This piece stays on the pipe when a hand pump is taken off the wall. Its datum is the face that meets the gasket.

- Pipe: G1½ male to ISO 228, entering from the far side
- Gasket: nitrile, Ø76 outside, Ø46 bore, squeezed to 2.5 mm
- Pump side: raised face Ø75 and 4 mm high on an oval flange with two M8 bolts, 43 mm either side of the centre
- Bolts are 60 mm long with 13 mm heads on this piece. Beyond the gasket they also pass 19.5 mm of pump flange and face, 3.6 mm of washers and a 6.8 mm nut.
- Length beyond the gasket: 48 mm at most
- Pressure 2 bar; the weight and pull of a steel pipe
- Outdoors, wet with fuel or water inside
- 6,000 a year, two to a pump

A pipe thread, a flat sealing face and two bolt holes suit a small grey iron casting, turned on both sides and drilled in a jig.

The outline is an oval, because two bolts need metal only along one line. Its edge has 1.5° of draft. The sealing face is Ø75 and raised 3.5 mm, so the bolts load the gasket and the ears don't touch the pump's flange.

The plate is 13.5 mm thick. The bolt heads then sit 17 mm from the gasket, and a 60 mm bolt still passes well through its nut.

Behind the plate a Ø65 boss brings the thread to 27 mm, almost 12 turns at 2.309 mm pitch, with 8.6 mm of wall round it. The boss leaves 10.5 mm from its side to each bolt's centre, enough for the head. The thread is cut with a full-profile 55° insert, since G threads have the Whitworth form. They are parallel and don't seal by themselves, so the pipe is screwed in with an anaerobic pipe sealant that withstands fuel and water.

The part in FreeCAD (millimetres):

```python
"""Counterflange."""

import FreeCAD as App
import Part
from FreeCAD import Vector
from math import degrees, radians, sqrt, tan

lead_in = 0.5  # chamfer where the pipe enters the thread
draft = 1.5  # degrees, on cast faces
flange_r, ear_r, bolt_y, bolt_hole = 39, 15, 43, 9
raised_d = 75
pipe_d = 47.8
counter_raised, counter_t, counter_l, counter_boss_d = 3.5, 13.5, 27, 65


def oval(z, inset=0):
    """The outline of a two-bolt flange, long along x."""
    lean = (flange_r - ear_r) / bolt_y
    rise = sqrt(1 - lean**2)
    fr, er = flange_r - inset, ear_r - inset
    fx, fy = fr * lean, fr * rise
    ex, ey = bolt_y + er * lean, er * rise

    def arc(*points):
        return Part.Arc(*[Vector(x, y, z) for x, y in points]).toShape()

    def line(*points):
        return Part.LineSegment(*[Vector(x, y, z) for x, y in points]).toShape()

    return [
        arc((ex, -ey), (bolt_y + er, 0), (ex, ey)),
        line((ex, ey), (fx, fy)),
        arc((fx, fy), (0, fr), (-fx, fy)),
        line((-fx, fy), (-ex, ey)),
        arc((-ex, ey), (-bolt_y - er, 0), (-ex, -ey)),
        line((-ex, -ey), (-fx, -fy)),
        arc((-fx, -fy), (0, -fr), (fx, -fy)),
        line((fx, -fy), (ex, -ey)),
    ]


def drafted(bottom, top):
    """The solid between two outlines, with flat and conical sides."""
    faces = [Part.Face(Part.Wire(bottom)), Part.Face(Part.Wire(top))]
    for low, high in zip(bottom, top):
        a, b = [v.Point for v in low.Vertexes]
        d, c = [v.Point for v in high.Vertexes]
        if isinstance(low.Curve, Part.Circle):
            sweep = degrees(low.LastParameter - low.FirstParameter)
            faces.append(Part.makeLine(a, d).revolve(low.Curve.Center, Vector(0, 0, 1), sweep))
        else:
            faces.append(Part.Face(Part.makePolygon([a, b, c, d, a])))
    return Part.makeSolid(Part.Shell(faces))


back = counter_raised + counter_t
flange = drafted(oval(counter_raised), oval(back, counter_t * tan(radians(draft))))
raised = Part.makeCylinder(raised_d / 2, counter_raised)
boss = Part.makeCylinder(counter_boss_d / 2, counter_l - back, Vector(0, 0, back))
rim = [e for e in boss.Edges if e.BoundBox.ZMin > counter_l - 0.01]
boss = boss.makeChamfer(1, rim)

result = flange.fuse(raised).fuse(boss).removeSplitter()
result = result.cut(Part.makeCylinder(pipe_d / 2, counter_l))
result = result.cut(
    Part.makeCone(pipe_d / 2, pipe_d / 2 + lead_in, lead_in, Vector(0, 0, counter_l - lead_in))
)
for x in (bolt_y, -bolt_y):
    result = result.cut(Part.makeCylinder(bolt_hole / 2, counter_l, Vector(x, 0, 0)))

Part.show(result)
```
